- Carries one edge of a platform extension that pulls out 300 mm; it rolls inside a fixed square tube.
- Datum: the fixed tube's outer end and axis. Its bore is 42 mm square.
- An opposite extension uses the same tube from the other end; the middle is 700 mm in.
- Pushed in, the extension's 25 mm upright stands on top of this part, 20 mm outside the datum.
- Two ball-bearing rollers, 40 diameter and 11 wide, run upright: one under the bore's roof, one on its floor. Each sits on a pin and a bush pressed into opposite walls, both 17.06 mm in diameter.
- Load: 1,100 N down, 230 mm outside the datum, fully out.
- Rain and grit. 120 a year.

Pulled out, the part is a cantilever on two rollers. I set the outer one so that it stays 35 mm inside the fixed tube at full travel, and the inner one 240 mm behind it. The load then acts 265 mm beyond the outer roller: 292 N m.

Tube of 40 x 30 x 3 in S355 lies flat, with 1 mm of play a side in the bore. The rollers stand through 48 x 13 mm slots in its upper and lower walls. With slots and seats cut out, and the outer roller's seat below the axis, about 1,650 mm³ remain at the lower face, so 177 MPa.

The roller seats are reamed to 17 mm through both side walls in line, 1 and 3 mm below the tube's axis, so that one roller touches the roof and the other the floor. The tube is sawn to 640 mm and stops 95 mm short of the middle, clear of its opposite.

CAD program (CadQuery, mm):

```python
"""Slide tube, drawn pushed in.

x runs outward from the middle of the fixed tube (DECK_TUBE), whose outer end is at x = 700. The solid's z = 0 is the slide tube's own axis,
2 above the fixed tube's. The heights among the constants count from the axis of the arms under the fixed tube, 50 below its own.
"""

import cadquery as cq

EDGE_BREAK = 0.3  # brushed on to the tube's ends
ARM = (50, 40, 3)
DECK_TUBE = (50, 50, 4)
DECK_TUBE_Z = (ARM[0] + DECK_TUBE[1]) / 2
SLIDE, SLIDE_X, SLIDE_Z = (40, 30, 3), (95, 735), DECK_TUBE_Z + 2
TRACK_ROLLER, ROLLER_WINDOW = (15, 40, 11), (48, 13)  # LR202; the deck tubes' weld beads lie to one side
SLIDE_SEAT = 17
ROLLER_RISE = (DECK_TUBE[1] - TRACK_ROLLER[1]) / 2 - DECK_TUBE[2]
SLIDE_ROLLERS = [(125, DECK_TUBE_Z + ROLLER_RISE), (365, DECK_TUBE_Z - ROLLER_RISE)]  # the inner one runs under the deck tube's roof, the outer on its floor


def rounded_bar(w, h, r, start, end):
    return cq.Workplane("YZ").workplane(offset=start).rect(w, h).extrude(end - start).edges("|X").fillet(r)


def tube(section, start, end):
    """A length of rectangular tube along x, its ends deburred inside and out."""
    w, h, wall = section
    length = rounded_bar(w, h, 2 * wall, start, end).cut(rounded_bar(w - 2 * wall, h - 2 * wall, wall, start, end))
    return length.faces("<X or >X").edges().chamfer(EDGE_BREAK)


windows = (
    cq.Workplane("XY")
    .pushPoints([(x, 0) for x, _ in SLIDE_ROLLERS])
    .slot2D(*ROLLER_WINDOW)
    .extrude(SLIDE[1] / 2, both=True)
)
seats = (
    cq.Workplane("XZ")
    .pushPoints([(x, z - SLIDE_Z) for x, z in SLIDE_ROLLERS])
    .circle(SLIDE_SEAT / 2)
    .extrude(SLIDE[0] / 2, both=True)
)

result = tube(SLIDE, *SLIDE_X).cut(windows).cut(seats)
```
